At the end of its outward stroke, a small air piston must stop softly and always at the same place.

1. The stop travels with the piston, in a groove around the rod: 3.5 mm across and 1 mm wide, between a 7.9 mm metal collar behind and the 3.94 mm rod in front. It has to be fitted over the rod.
2. It strikes the flat end of the bore. The bore is 8.04 mm across, and its end is flat from 6.5 mm outward.
3. From the collar to the struck face it measures 1 mm, which sets the stroke.
4. Thrust at rest: 35 N. When the air reverses, it must reach the front of the piston at once.
5. Unlubricated air, -10 to 60 °C, 6,000 a year.

The ring must stretch over the rod, take a blow at every stroke and keep its thickness. Moulded thermoplastic urethane does that, and the mould holds the 1 mm that sets the stroke.

The hole is 3.3 mm, so the ring sits stretched by 0.2 mm in its groove and does not wander. The outside is 7.7 mm: 0.17 mm clear of the bore all round, yet wide enough to land on the flat end beyond 6.5 mm.

A flat ring could seal against that end and keep returning air off part of the piston. One slot across the front face, 1 mm wide and 0.3 mm deep, vents it. With the slot taken off, 12 mm² of contact are left, and 35 N press it with 2.9 MPa.

CAD program (CadQuery, mm):

```python
"""Bumper."""

import cadquery as cq

BORE_D = 8
BUMPER_D, BUMPER_T, BUMPER_GROOVE_D, BUMPER_VENT_W, BUMPER_VENT_DEPTH = 7.7, 1, 3.5, 1, 0.3
STRETCH = 0.2

bumper = (
    cq.Workplane("XY")
    .circle(BUMPER_D / 2)
    .circle((BUMPER_GROOVE_D - STRETCH) / 2)
    .extrude(BUMPER_T)
    # Vents keep it from sealing on the end of the bore
    .faces(">Z")
    .workplane(origin=(0, 0, BUMPER_T))
    .rect(BORE_D, BUMPER_VENT_W)
    .cutBlind(-BUMPER_VENT_DEPTH)
)

result = bumper
```
